Under each foot of a child's walking trainer, one part carries the shoe, 62 mm wide, and links it to the ankle. Heights are from the floor and lengths from the ankle axis, which is 55 mm up; a 3 mm rubber sole goes underneath. On each side an ankle fork, 30 mm wide, seats 35.6 mm from the middle, with three M4 screws 21 to 32 mm up and two 3 mm dowels 33 mm up. Both seats must be parallel and in line. An actuator's bracket stands 65 mm behind the ankle, on a bar held by two M4 screws 38 mm apart, and a toe plate is screwed on 50 and 70 mm in front. Under the bar, two clear holes 58.5 and 71.5 mm behind the ankle take the ends of the bracket's own M4 screws. Each side also has an M3 thread for the shoe's strap, 48 mm in front and 19 mm up, and a clear hole for a heel cup's M3 screw, 42 mm behind and 18 mm up. At push-off the floor presses with 379 N, 90 mm in front. The year's need is 60.

Push-off stresses the part most 32 mm ahead of the ankle: 379 N × 58 mm = 22 N m. A flat 3.42 mm sheet, 72 mm wide with a 24 mm window, has a modulus of only 94 mm³ there and would see 235 MPa, above the 193 MPa yield of 5052-H32. Folding up the sides to 22 mm brings the stress to about 30 MPa. The sheet becomes a channel, 65 mm wide inside, which also guides the shoe.

5052 folds at a 4.5 mm inner radius, where 6061-T6 would be likely to crack. The blank, with its window, is cut by laser. The sides rise to 39 mm above the floor at the ankle to give the forks their tabs.

No press brake puts two tabs exactly in line. Each fork seat is therefore skimmed by 0.4 mm after folding, down to 35.6 mm from the middle, and the dowel holes are reamed then too. The screw holes take clinch nuts, since the sheet is thin for M4 threads. Toe and heel screws are countersunk from below, clear of the floor.

The model, in CadQuery:

```python
"""Stirrup. z runs up from the sheet's underside, 3 mm above the floor, and y backward from the ankle axis."""

import cadquery as cq

FOLD_T = 3.42
RUBBER = 3
SLIP = 0.02  # play of the dowels, added to their holes
CLEARANCE = {2: 2.4, 2.5: 2.9, 3: 3.4, 4: 4.5, 5: 5.5}
SUNK_HEAD = 2.24
CLINCH_HOLE = 5.4
ANKLE_Z = 55
CUP_DOWEL_D = 3
CLEVIS_H = 17
CLEVIS_SCREWS = 13
BRIDGE_REAR = 48
FOOT_HALF, FOLD_R, RAIL_TOP, TAB_TOP, FOOT_FRONT, FOOT_REAR = 36, 4.5, 25, 39, -80, 78
FORK_HALF = 15
FORK_LOW = -40
FORK_SCREWS = [(-8, -34), (8, -34), (0, -23)]
FORK_DOWELS = [(-10, -22), (10, -22)]
TAB_SKIM = 0.4  # milled off each tab after folding, so that the two forks stand in line
HEEL_Y = BRIDGE_REAR + CLEVIS_H
HEEL_SCREWS = 38
TOE_SCREWS = (-70, -50)
TOE_SCREW_X = 18
TOE_SUNK = 0.4
FOOT_STRAP_Y = -48
FOOT_STRAP_Z = 19
CUP_SCREW = (42, 18)

FLOOR_HALF = FOOT_HALF - FOLD_T - FOLD_R
TAB_HALF = FOOT_HALF - TAB_SKIM
CLEVIS_HOLES = [(0, HEEL_Y - CLEVIS_SCREWS / 2), (0, HEEL_Y + CLEVIS_SCREWS / 2)]
HEEL_HOLES = [(-HEEL_SCREWS / 2, HEEL_Y), (HEEL_SCREWS / 2, HEEL_Y)]
TOE_HOLES = [(u * TOE_SCREW_X, v) for u in (-1, 1) for v in TOE_SCREWS]


def side_holes(body, points, d):
    """Holes through both side walls, at (y, z)."""
    plane = cq.Workplane("YZ", origin=(FOOT_HALF, 0, 0))
    return body.copyWorkplane(plane).pushPoints(points).hole(d)


def countersinks(body, points, m, sunk=0.0):
    """Screw holes through the floor, sunk from below."""
    underside = cq.Workplane("YX")  # its x is the part's y
    return (
        body.copyWorkplane(underside)
        .pushPoints([(v, u) for u, v in points])
        .cskHole(CLEARANCE[m], SUNK_HEAD * m + 2 * sunk, 90)
    )


# folded channel
channel = (
    cq.Workplane("XZ")
    .moveTo(0, 0)
    .lineTo(FLOOR_HALF, 0)
    .tangentArcPoint((FOOT_HALF, FOLD_T + FOLD_R), relative=False)
    .lineTo(FOOT_HALF, TAB_TOP)
    .lineTo(FOOT_HALF - FOLD_T, TAB_TOP)
    .lineTo(FOOT_HALF - FOLD_T, FOLD_T + FOLD_R)
    .tangentArcPoint((FLOOR_HALF, FOLD_T), relative=False)
    .lineTo(0, FOLD_T)
    .close()
    .extrude(100, both=True)
    .mirror("YZ", union=True)
)

# side view: rails, with a tab at the ankle
rail_z, tab_z = RAIL_TOP - RUBBER, TAB_TOP - RUBBER
side = (
    cq.Workplane("YZ")
    .polyline([
        (FOOT_FRONT, -1), (FOOT_FRONT, rail_z), (-32, rail_z), (-FORK_HALF, tab_z),
        (FORK_HALF, tab_z), (32, rail_z), (FOOT_REAR, rail_z), (FOOT_REAR, -1),
    ])
    .close()
    .extrude(FOOT_HALF + 1, both=True)
)
side = side.edges("|X and >Z").fillet(4)
side = (
    side.edges("|X")
    .filter(lambda e: abs(e.Center().z - rail_z) < 0.01 and e.Center().y > FOOT_FRONT + 1)
    .fillet(8)
)
side = side.edges("|X").edges("<Y").edges(">Z").fillet(5)

# opening in the floor
window = (
    cq.Workplane("XY")
    .center(0, -16)
    .rect(24, 48)
    .extrude(FOLD_T)
    .edges("|Z")
    .fillet(6)
)

stirrup = channel.intersect(side).cut(window)

stirrup = side_holes(stirrup, [(u, ANKLE_Z + v - RUBBER) for u, v in FORK_SCREWS], CLINCH_HOLE)
stirrup = side_holes(stirrup, [(u, ANKLE_Z + v - RUBBER) for u, v in FORK_DOWELS], CUP_DOWEL_D + SLIP)
stirrup = side_holes(stirrup, [(FOOT_STRAP_Y, FOOT_STRAP_Z - RUBBER)], 3)
stirrup = side_holes(stirrup, [(CUP_SCREW[0], CUP_SCREW[1] - RUBBER)], CLEARANCE[3])

# seats of the forks
skim = (
    cq.Workplane("YZ", origin=(TAB_HALF, 0, ANKLE_Z - RUBBER))
    .moveTo(-FORK_HALF - 1, FORK_LOW - 1)
    .lineTo(FORK_HALF + 1, FORK_LOW - 1)
    .lineTo(FORK_HALF + 1, 0)
    .lineTo(-FORK_HALF - 1, 0)
    .close()
    .extrude(TAB_SKIM)
    .edges("|X and <Z")
    .fillet(5)
)
stirrup = stirrup.cut(skim).cut(skim.mirror("YZ"))

stirrup = (
    stirrup.copyWorkplane(cq.Workplane("XY", origin=(0, 0, FOLD_T)))
    .pushPoints(CLEVIS_HOLES)
    .hole(CLEARANCE[4])
)
stirrup = countersinks(stirrup, HEEL_HOLES, 4)
stirrup = countersinks(stirrup, TOE_HOLES, 3, TOE_SUNK)

result = stirrup
```
